- Half of the fixed guard round a 167 g quadcopter. One sits above the frame's ring, one below as landing gear.
- Datum: ring centre, mid-plane.
- Frame ring: radius 73.8 to 75.9, 3.4 high. Ten M2 screw places at radius 72.5: four at 45°, one each side, pairs at ±9 front and rear. At each side a 3.4 mm cone stands 0.6 proud.
- Rotor discs: 51 mm across, centred at ±30.5, 18 below the mid-plane.
- The lower half carries a 28 × 53 × 21 mm, 47 g battery under a 10 × 1.2 mm strap, which must not touch the floor.
- The upper half carries two light brackets with 1.65 mm slots that push onto a member 44 ahead, 26 to 42 sideways.
- Must pass a 200 mm duct and stand level.
- Falls 2.5 m onto concrete, down to -10 °C.
- 1,000 a year.

The fall bends any light rib past yield, so toughness decides the material: an impact copolymer of PP, injection moulded. I arrange the lugs so that a half turned over fits its twin, and one mould makes both. The four lugs at 45°, the side lugs and the rear pair have 2.4 mm clearance holes; the front pair has 1.6 mm holes for thread-forming screws. Each side lug meets its like when a half is turned over, so a thread-forming screw there would bite in both halves and couldn't draw them together. The sides therefore take the same flanged M2 × 12 screws and lock nuts as the lugs at 45°: the joint is 7.4 mm thick and the nut 3 mm high, so 1.6 mm of screw stands out. I ask the frame's designer to open the holes through the side cones from 1.6 to 2.2 mm, so that these screws pass; the cones keep a wall of 0.6 mm at the foot and 0.3 mm at the tip.

The ribs are 3.2 mm deep. Their side walls have 0.55° of draft, so they thin from 2.7 mm at the ring to 1.4 mm at the pole, and a two-plate mould opens without slides. At the light brackets they are 1.7 mm wide, a push fit in the slots.

The ring is an L, 4.4 mm wide and 3.5 mm high, that closes round the frame's ring. The pole is flat at 68.4 mm for standing. Inside it a ladder of 1.5 mm bars lies sunk between 61.2 and 64.2 mm, so the strap round it stays 3 mm off the floor.

The part in FreeCAD (millimetres):

```python
"""Cage half."""

import math
import FreeCAD as App
import Part
from FreeCAD import Vector

CAGE_D = 156
POLE, POLE_BLEND = 68.4, 15  # the flats, above and below the equator
RIB_OUT, RIB_IN = 76.8, 73.6  # the ribs lie between two spheres
RIB_DEPTH = RIB_OUT - RIB_IN
RIB_W = 2.7  # at the equator; the draft thins them toward the poles
RIB_ROUND, WINDOW_CORNER, WINDOW_SWEEP = 0.6, 1.6, 4.5
DRAFT = 0.55
RING_H, RING_SEAT, SKIRT_IN = 3.5, 1.7, 76.3
RIB_FOOT_ANGLES, RIB_FOOT_ARC, RIB_FOOT_H = (16.6, 30.2), 2.9, 2
LUG_CIRCLE, LUG_D, LUG_RISE = 72.5, 5.6, 0.2  # radius of the ring of screws; the lugs on it
FOOT_X = 9  # the pairs of lugs at nose and tail
FOOT_Y = math.sqrt(LUG_CIRCLE**2 - FOOT_X**2)
M2_CLEAR = 2.4
M2_PILOT = 1.6
LEAD_IN = 0.3
SPIGOT_SEAT_D = 3.8
SPIGOT_SEAT_H = 0.7
LINK_Y = 44  # the links between end and corner arch, which carry the light
ARCH_FOOT, ARCH_KNEE, ARCH_TOP, ARCH_MID = (19.5, 84), (26.3, LINK_Y), (15.5, 25.5), (0, 23.7)
CORNER_FOOT, CORNER_KNEE, CORNER_PEAK, CORNER_LINK, CORNER_END = (35.3, 78), (42, LINK_Y), (42.7, 40), (50.5, 36.5), (78, 34.5)
SIDE_FOOT, SIDE_LINK, SIDE_TOP, SIDE_MID = (84, 23), (46.5, 21.5), (26.3, 9.7), (23, 0)
BEYOND = (70, 70)
RAIL_X, RUNG_Y, BAR_W, LADDER_Z, LADDER_H = 10, 8, 1.5, 61.2, 3  # the sunken ladder in the crown
RAIL_RUN, RUNG_RUN = (19.5, 23.4, 24.9), (16.5, 23.8, 25.8)  # end of the level part, of the ramp, and of the bar
ARMS = (225, 315, 45, 135)  # the four lugs at 45 degrees: the front pair, then the rear pair
QUARTERS = ((1, 1), (-1, 1), (-1, -1), (1, -1))
ORIGIN, UP = Vector(0, 0, 0), Vector(0, 0, 1)


def sin(angle):
    return math.sin(math.radians(angle))


def cos(angle):
    return math.cos(math.radians(angle))


def tan(angle):
    return math.tan(math.radians(angle))


def polar(radius, angle):
    return radius * cos(angle), radius * sin(angle)


def flip(points, sx=1, sy=1):
    return [(sx * x, sy * y) for x, y in points]


def across_x(half):
    """A run of points, and back along its mirror image in x."""
    return list(half) + flip([p for p in half[::-1] if p[0]], -1, 1)


def across_y(half):
    return list(half) + flip([p for p in half[::-1] if p[1]], 1, -1)


def upright(points):
    """Points of an outline in the XZ plane."""
    return [Vector(x, 0, z) for x, z in points]


def rounded(points, radii):
    """The edges of a closed outline, with an arc at each corner that has a radius."""
    joints = []
    for before, point, after, radius in zip(points[-1:] + points, points, points[1:] + points[:1], radii):
        a, b = (before - point).normalize(), (after - point).normalize()
        half = math.degrees(a.getAngle(b)) / 2
        reach = radius / tan(half)
        middle = point + (a + b).normalize() * (radius / sin(half) - radius)
        joints.append((point + a * reach, middle, point + b * reach, radius))
    edges = []
    for (start, middle, end, radius), following in zip(joints, joints[1:] + joints[:1]):
        if radius:
            edges.append(Part.Arc(start, middle, end).toShape())
        edges.append(Part.makeLine(end, following[0]))
    return edges


def turned(edges, arc=360):
    """A solid of revolution about z, from the edges of its outline."""
    return Part.Face(Part.Wire(edges)).revolve(ORIGIN, UP, arc)


RING_SCREWS = [polar(LUG_CIRCLE, a) for a in ARMS]
SIDE_SCREWS = [(LUG_CIRCLE, 0), (-LUG_CIRCLE, 0)]
NOSE_SCREWS, TAIL_SCREWS = across_x([(FOOT_X, -FOOT_Y)]), across_x([(FOOT_X, FOOT_Y)])
CAGE_SCREWS = RING_SCREWS + SIDE_SCREWS + NOSE_SCREWS + TAIL_SCREWS
CROWN = [ARCH_MID, ARCH_TOP, ARCH_KNEE, CORNER_KNEE, CORNER_PEAK, CORNER_LINK, SIDE_LINK, SIDE_TOP, SIDE_MID]
WINDOWS = [
    across_x(across_y(CROWN)),
    across_x([ARCH_FOOT, ARCH_KNEE, ARCH_TOP, ARCH_MID]),
    across_y([SIDE_FOOT, SIDE_LINK, SIDE_TOP, SIDE_MID]),
    [ARCH_FOOT, ARCH_KNEE, CORNER_KNEE, CORNER_FOOT],
    [CORNER_FOOT, CORNER_PEAK, CORNER_LINK, CORNER_END, BEYOND],
    [CORNER_END, CORNER_LINK, SIDE_LINK, SIDE_FOOT]]


def rib_half_width(z):
    return RIB_W / 2 - z * tan(DRAFT)


def dome(depth=0):
    """The ribs' outer skin, a half ball with a flat pole; or the same, so much further in."""
    radius, top, blend = RIB_OUT - depth, POLE - depth, POLE_BLEND - depth
    z = top - blend
    x = math.sqrt((radius - blend)**2 - z**2)  # centre of the blend
    slope = math.degrees(math.atan2(z, x))
    dx, dz = polar(blend, (slope + 90) / 2)
    foot, middle, shoulder, bend, flat, pole = upright([
        (radius, 0), polar(radius, slope / 2), polar(radius, slope), (x + dx, z + dz), (x, top), (0, top)])
    return turned([
        Part.makeLine(ORIGIN, foot),
        Part.Arc(foot, middle, shoulder).toShape(),
        Part.Arc(shoulder, bend, flat).toShape(),
        Part.makeLine(flat, pole),
        Part.makeLine(pole, ORIGIN)])


def wall(low, high):
    """The drafted face between an edge at the foot of a window and its like at the top."""
    a, b = low.firstVertex().Point, high.firstVertex().Point
    if isinstance(low.Curve, Part.Circle):
        turn = math.degrees(low.LastParameter - low.FirstParameter)
        return Part.makeLine(a, b).revolve(low.Curve.Center, low.Curve.Axis, turn)
    return Part.Face(Part.makePolygon([a, low.lastVertex().Point, high.lastVertex().Point, b, a]))


def window(nodes, height=POLE + 1):
    """The drafted opening between the ribs that run through these nodes."""
    points = [Vector(x, y, 0) for x, y in nodes]
    if sum(a.cross(b).z for a, b in zip(points, points[1:] + points[:1])) < 0:
        points.reverse()
    feet, corners, turns, shifts = [], [], [], []
    for before, point, after in zip(points[-1:] + points, points, points[1:] + points[:1]):
        a, b = (point - before).normalize(), (after - point).normalize()
        inward = Vector(-(a + b).y, (a + b).x, 0) * (1 / (1 + a.dot(b)))
        feet.append(point + inward * rib_half_width(0))
        corners.append(point + inward * rib_half_width(height) + Vector(0, 0, height))
        turns.append(math.degrees(a.getAngle(b)))
        shifts.append(math.copysign(height * tan(DRAFT), a.cross(b).z))
    sides = [(a - b).Length for a, b in zip(corners, corners[-1:] + corners)]
    sweeps = [min(0.45 * a, 0.45 * b, WINDOW_SWEEP) for a, b in zip(sides, sides[1:] + sides[:1])]
    radii = [sweep / tan(turn / 2) if turn < 57 else WINDOW_CORNER for sweep, turn in zip(sweeps, turns)]
    low = rounded(feet, [radius - shift for radius, shift in zip(radii, shifts)])
    high = rounded(corners, radii)
    faces = [wall(a, b) for a, b in zip(low, high)]
    faces += [Part.Face(Part.Wire(low)), Part.Face(Part.Wire(high))]
    return Part.makeSolid(Part.Shell(faces))


def lugs(places):
    """The screw lugs, each flaring into the ring."""
    radius, height = LUG_D / 2, RING_H - RING_SEAT
    flare = [Vector(x, y, 0) for x, y in across_y([(-0.6 * radius, 0.78 * radius), (2, 1.5 * radius)])]
    solids = []
    for x, y in places:
        lug = Part.makeCylinder(radius, height).fuse(
            Part.Face(Part.makePolygon(flare + flare[:1])).extrude(Vector(0, 0, height))).removeSplitter()
        place = App.Placement(Vector(x, y, RING_SEAT), App.Rotation(UP, math.degrees(math.atan2(y, x))))
        solids.append(lug.transformed(place.toMatrix()))
    return solids


def ladder_bar(run):
    """A bar of the crown's ladder, along x: level in the middle, ramping up to the ribs at its ends."""
    level, ramp, end = run
    under, top = POLE - RIB_DEPTH, POLE - RIB_ROUND - 0.1
    side = [(level, LADDER_Z), (ramp, under), (end, under), (end, top), (ramp - 0.8, top), (level - 1, LADDER_Z + LADDER_H)]
    radii = [0, 0, 0, 0, 2, 2]
    outline = Part.Face(Part.Wire(rounded(upright(across_x(side)), radii + radii[::-1])))
    bar = outline.translated(Vector(0, -BAR_W, 0)).extrude(Vector(0, 2 * BAR_W, 0))
    # The drafted flanks, BAR_W apart at the ribs' underside.
    low, high = LADDER_Z - 1, top + 1
    wide, narrow = [BAR_W / 2 - (z - under) * tan(DRAFT) for z in (low, high)]
    section = [Vector(-end - 1, y, z) for y, z in [(-wide, low), (wide, low), (narrow, high), (-narrow, high), (-wide, low)]]
    return bar.common(Part.Face(Part.makePolygon(section)).extrude(Vector(2 * end + 2, 0, 0)))


def spigot(diameter, height):
    """A cone above and below the hoop, or its seat."""
    profile = across_y([(0, RING_SEAT + height), (diameter / 2 - LEAD_IN, RING_SEAT + height), (diameter / 2, RING_SEAT)])
    return turned(rounded(upright(profile), [0] * len(profile)))


def make_cage_half():
    """Drawn pole up; the lower half is the same moulding, turned over, nose for tail.

    Its nose lugs take a thread, its tail lugs let a screw pass; so every thread-forming screw grips the half that its tip reaches. The lugs at 45 degrees and at the sides let screws pass to nuts."""
    skin, hollow, room = dome(), dome(RIB_DEPTH + 1), dome(RIB_DEPTH)
    outlines = {frozenset(flip(w, *q)): flip(w, *q) for w in WINDOWS for q in QUARTERS}
    openings = [window(w) for w in outlines.values()]
    rung, rail, cone = ladder_bar(RUNG_RUN), ladder_bar(RAIL_RUN), spigot(SPIGOT_SEAT_D, SPIGOT_SEAT_H)

    half = skin.cut(hollow)
    half = half.cut(Part.makeCylinder(CAGE_D / 2, RING_H, Vector(0, 0, -1)))
    half = half.cut(openings)
    back = skin.Shells[0]

    def is_rim(edge):
        """An edge of a window on the outer skin, but not a seam between the skin's own faces."""
        middle = edge.valueAt((edge.FirstParameter + edge.LastParameter) / 2)
        if middle.z < RING_H - 0.9:
            return False
        if isinstance(edge.Curve, Part.Circle) and math.hypot(edge.Curve.Center.x, edge.Curve.Center.y) < 0.001:
            return False
        return back.distToShape(Part.Vertex(middle))[0] < 0.001

    half = half.makeFillet(RIB_ROUND, [e for e in half.Edges if is_rim(e)])

    # The ring: a skirt that meets the other half's, and a seat for the frame's hoop.
    ring = turned(rounded(upright([
        (SKIRT_IN + 0.1, 0), (CAGE_D / 2, 0), (CAGE_D / 2 - 0.4, RING_H),
        (RIB_IN - 1, RING_H), (RIB_IN - 1, RING_SEAT), (SKIRT_IN - 0.1, RING_SEAT)]), [0, 0, RIB_ROUND, 0, 0, 0]))
    foot = turned(rounded(upright([
        (RIB_IN - 1, RING_H - 0.5), (RIB_OUT - 0.3, RING_H - 0.5),
        (RIB_OUT - 0.9, RING_H + RIB_FOOT_H), (RIB_IN - 1, RING_H + RIB_FOOT_H)]), [0, 0, 0, 0]), RIB_FOOT_ARC)
    feet = [foot.rotated(ORIGIN, UP, end + s * a - RIB_FOOT_ARC / 2)
            for a in RIB_FOOT_ANGLES for s in (1, -1) for end in (90, 270)]
    half = half.fuse([ring] + feet).cut(room)

    rises = [Part.makeCylinder(LUG_D / 2 - 0.3, LUG_RISE, Vector(x, y, RING_H)) for x, y in RING_SCREWS + SIDE_SCREWS]
    half = half.fuse(lugs(CAGE_SCREWS) + rises).removeSplitter()
    # a side lug meets its like, so neither may take a thread
    holes = [Part.makeCylinder(M2_CLEAR / 2, RING_H + LUG_RISE, Vector(x, y, 0)) for x, y in RING_SCREWS + SIDE_SCREWS + TAIL_SCREWS]
    holes += [Part.makeCylinder(M2_PILOT / 2, RING_H + LUG_RISE, Vector(x, y, 0)) for x, y in NOSE_SCREWS]
    half = half.cut(holes)
    half = half.cut([cone.translated(Vector(x, y, 0)) for x, y in SIDE_SCREWS])

    rail = rail.rotated(ORIGIN, UP, 90)
    bars = [rung.translated(Vector(0, y, 0)) for y in (RUNG_Y, -RUNG_Y)]
    bars += [rail.translated(Vector(x, 0, 0)) for x in (RAIL_X, -RAIL_X)]
    return half.fuse(bars).removeSplitter()


result = make_cage_half()
Part.show(result)
```
